- Three of these hold a resolver's stator in a servo motor. With the screws loose the stator must turn for setting to zero; tightened, it must stay put.
- Datum: flat face of the aluminium web, z = 0, and the shaft axis.
- Resolver: 62 g, clamping rim 37 mm in diameter, standing 0.15 mm above the web. Behind the rim its case is 34.4 mm in diameter.
- One M2 cap screw for each, head 3.8 mm, 20.5 mm from the axis.
- The flat face ends at 45.4 mm diameter against a wall.
- Free height above the web: 5 mm, screw head included.
- Vibration of a motor at 9,000 rpm; dry inside, −20 to 100 °C.
- 24,000 a year.

Between the resolver's case and the chamber wall there are only 5.5 mm, and the clamp must press on the rim and not just on the web. A flat claw does it: 0.7 mm spring steel, pierced and blanked from hard strip, with no bends.

The nose reaches 3.1 mm inward from the screw. It covers 1.1 mm of the rim and stops 0.2 mm short of the case. The heel reaches 2 mm outward and rests on the web. Because the rim stands 0.15 mm proud, the claw tilts by about 2° and bears on the rim's edge and on its own heel. The screw sits midway between the heel and the rim's edge, so half of its force goes to the resolver.

The claw is 6 mm wide, leaving 1.9 mm of steel on each side of the 2.2 mm hole. The heel's corners are rounded 2 mm, since square ones would touch the round wall. Tumbling takes off the burrs and blackening gives light rust protection.

The part in build123d (millimetres):

```python
"""Resolver clamp. The screw's hole is at the origin; the nose, toward -x, lies on the resolver's rim and the heel on the web."""

from build123d import *

CLAW_T, CLAW_W, CLAW_IN, CLAW_OUT, CLAW_HOLE = 0.7, 6, 3.1, 2, 2.2

with BuildPart() as clamp:
    with BuildSketch() as flat:
        with Locations((-CLAW_IN, 0)):
            Rectangle(CLAW_IN + CLAW_OUT, CLAW_W, align=(Align.MIN, Align.CENTER))
        fillet(flat.vertices().group_by(Axis.X)[-1], 2)
        fillet(flat.vertices().group_by(Axis.X)[0], 0.6)
        Circle(CLAW_HOLE / 2, mode=Mode.SUBTRACT)
    extrude(amount=CLAW_T)

result = clamp.part
```
